A small quadcopter has a white lamp behind an opening in the right cheek of its nose. This piece closes the opening and lets the light out. Datum: body centreline, x forward, y left, z up from the ground, in mm.

- The cheek is a flat wall 1.0 thick. Its outer face passes through (20, -20.5, 30.2) and (39, -9.1, 30.2), and falls back 0.5 over the 6.6 below that line.
- The opening is cut straight along y. Its corners in side view (x, z) are (27.9, 24.2), (34.8, 24.2), (35.5, 26.8) and (29.0, 26.8), with radii 0.5, 0.9, 0.8 and 0.5. A recess 0.2 deep surrounds it on the outside.
- The lamp's tip stands 3.5 behind the outer face.
- It is fitted from inside and must not push out through the opening.
- 200,000 a year.

The piece has to pass light and survive knocks on the nose, so it is moulded in smoked polycarbonate, which also hides the lamp when it is off.

A plug fills the opening with 0.05 mm of play all round. Its face lies 0.05 mm behind the cheek's, so the cheek takes the scratches.

Behind the plug is a flange 1.1 mm thick, which is cemented to the inside of the wall. It overlaps the opening by 0.35 mm above and below and by about 1.2 mm at the rear, so the window can't come out forwards. Plug and flange together reach 2.1 mm behind the outer face and leave about 1.4 mm to the lamp.

The model, in build123d:

```python
"""Lamp window right."""

import math
from build123d import *

ADD = Mode.ADD
WALL = 1.0
FRONT_PIVOT = (16.0, 16.2, 24.0)
FOLD_PLAY = 0.1
NECK_BOTTOM = 1.7
DECK_Z = 21.1
DECK_TOP = FRONT_PIVOT[2] - NECK_BOTTOM - FOLD_PLAY
NOSE_CORNERS = [(20, 20.5, 12), (39, 9.1, 3), (40.5, 0, 20)]
NOSE_LEVELS = [(DECK_Z, 1.1, 1.9, 4.6), (DECK_TOP, 0.5, 0.9, 3.2), (23.6, 0.3, 0.5, 2.1), (30.2, 0, 0, 0)]  # z, set-back of side, cheek and tip
EYE = [(27.9, 24.2, 0.5), (34.8, 24.2, 0.9), (35.5, 26.8, 0.8), (29.0, 26.8, 0.5)]  # x, z


def cos(angle):
    return math.cos(math.radians(angle))


def tan(angle):
    return math.tan(math.radians(angle))


def outline(corners, inset=0.0, plane=Plane.XY):
    """A face through corners (x, y, radius), its edges moved inward by inset: one figure, or one for the edge after each corner."""
    n = len(corners)
    points, radii = [Vector(c[0], c[1]) for c in corners], [c[2] if len(c) > 2 else 0 for c in corners]
    insets = inset if isinstance(inset, list) else [inset] * n
    hand = math.copysign(1, sum(points[k - 1].cross(points[k]).Z for k in range(n)))
    ways = [(points[(k + 1) % n] - points[k]).normalized() for k in range(n)]
    inward = [Vector(-w.Y, w.X) * hand for w in ways]
    arcs = []
    for k in range(n):
        a, b, turn = ways[k - 1], ways[k], ways[k - 1].cross(ways[k]).Z * hand
        corner = points[k] + (b * insets[k - 1] - a * insets[k]) / turn
        radius = radii[k] and max(radii[k] - math.copysign(1, turn) * min(insets[k - 1], insets[k]), 0.15)
        half = a.get_angle(b) / 2
        arcs.append((corner - a * radius * tan(half), corner + (b - a).normalized() * radius * (1 / cos(half) - 1), corner + b * radius * tan(half), radius))
    edges = []
    for k, (start, middle, end, radius) in enumerate(arcs):
        edges += [Edge.make_three_point_arc(start, middle, end)] if radius else []
        edges.append(Edge.make_line(end, arcs[(k + 1) % n][0]))
    return plane * Face(Wire(edges))


def across(corners, y0, y1, mode=ADD, inset=0.0):
    """A side view (x, z) extruded from y0 to y1."""
    return extrude(outline(corners, inset, Plane.XZ.offset(-y0)), y1 - y0, dir=(0, 1, 0), mode=mode)


def cheek_plane(side, inset):
    """The flat of the nose that holds a lamp window, or the plane inset behind it; its normal points outward."""
    (x0, y0, _), (x1, y1, _) = NOSE_CORNERS[:2]
    out = Vector(y0 - y1, side * (x1 - x0)).normalized()
    (low, _, back, _), (high, *_) = NOSE_LEVELS[-2:]
    return Plane(Vector(x0, side * y0, high) - out * inset, z_dir=out - Vector(0, 0, back / (high - low)))


def eye_outline(shift=0.0, forward=0.0):
    return [(x + shift + forward * (k in (1, 2)), z, r) for k, (x, z, r) in enumerate(EYE)]


def eye(side, grow, behind, before=None, shift=0.0, forward=0.0):
    """The lamp window's outline, grown, between two planes of the cheek."""
    with BuildPart() as window:
        across(eye_outline(shift, forward), *sorted((side * 5, side * 25)), inset=-grow)
        split(bisect_by=cheek_plane(side, behind), keep=Keep.TOP)
        if before is not None:
            split(bisect_by=cheek_plane(side, before), keep=Keep.BOTTOM)
    return window.part


def make_lamp_window_left():
    """Fills the eye from inside, with a flange that is cemented to the wall."""
    with BuildPart() as window:
        add(eye(1, -0.05, WALL, 0.05))
        add(eye(1, 0.35, 2 * WALL + 0.1, WALL, -0.9))
    return window.part


result = mirror(make_lamp_window_left(), Plane.XZ)
```
